Two hinged fingers of a care robot's hand pick up smooth cups and bottles of up to 3 kg, and each needs a lining that grips. Measured down from the finger's pivot, its flat inner face ends at 92 mm; it is 34 mm wide at the tip, and from 68 mm upward it lies between side walls 40 mm apart. The drive's case reaches 15 mm down. Each finger closes with 5 Nm, and fully closed the two bare faces are about 3 mm apart at 91 mm. Linings are wiped daily and will wear; 160 a year are fitted as new.

Smooth crockery asks for friction rather than force. At 91 mm the finger presses with 5 / 0.091 = 55 N. With rubber at a friction of 0.6, two pads hold 2 × 0.6 × 55 = 66 N against a weight of 29.4 N.

- I cut the pad by laser from NBR sheet, so a worn one is cheap to replace and a new shape costs only a new file.
- The sheet is 1.5 mm thick: two of them fill the 3 mm between the closed fingers, so the tips can pinch something thin.
- It is 30 mm wide, which leaves 2 mm of finger on each side at the tip and 5 mm to each side wall.
- It runs from 91 up to 38 mm, so that a cup meets rubber along 53 mm.
- Corners of 3 mm radius are harder to peel than square ones. Glue holds the flat back.

The model, in build123d:

```python
"""Jaw pad."""

import math
from functools import cache
from build123d import *

JAW_FACE = 15
JAW_TIP = -92
JAW_PAD, JAW_PAD_T = (30, 53), 1.5
X = Vector(1, 0, 0)
Y = Vector(0, 1, 0)


def outline(points):
    """A sketch through (u, v) corners; a third number rounds that corner."""
    with BuildSketch() as s:
        Polygon(*[p[:2] for p in points], align=None)
        for u, v, r in (p for p in points if len(p) == 3):
            fillet(s.vertices().sort_by_distance((u, v, 0))[0], r)
    return s.sketch


def panel(us, vs, r):
    return outline([(u, v, r) for u, v in ((us[0], vs[0]), (us[1], vs[0]), (us[1], vs[1]), (us[0], vs[1]))])


def prism(sketch, along, start, end, mode=Mode.ADD):
    """Extrudes a sketch along an axis; its u and v are y and z along X, x and z along Y, x and y along Z."""
    plane = Plane.YZ if along is X else Plane.XZ if along is Y else Plane.XY
    extrude(Pos(along * start) * (plane * sketch), abs(end - start), dir=along * math.copysign(1, end - start), mode=mode)


@cache
def make_jaw_pad():
    w, h = JAW_PAD
    with BuildPart() as pad:
        prism(panel((-w / 2, w / 2), (JAW_TIP + 1, JAW_TIP + 1 + h), 3), X, JAW_FACE - JAW_PAD_T, JAW_FACE)
    return pad.part


result = make_jaw_pad()
```
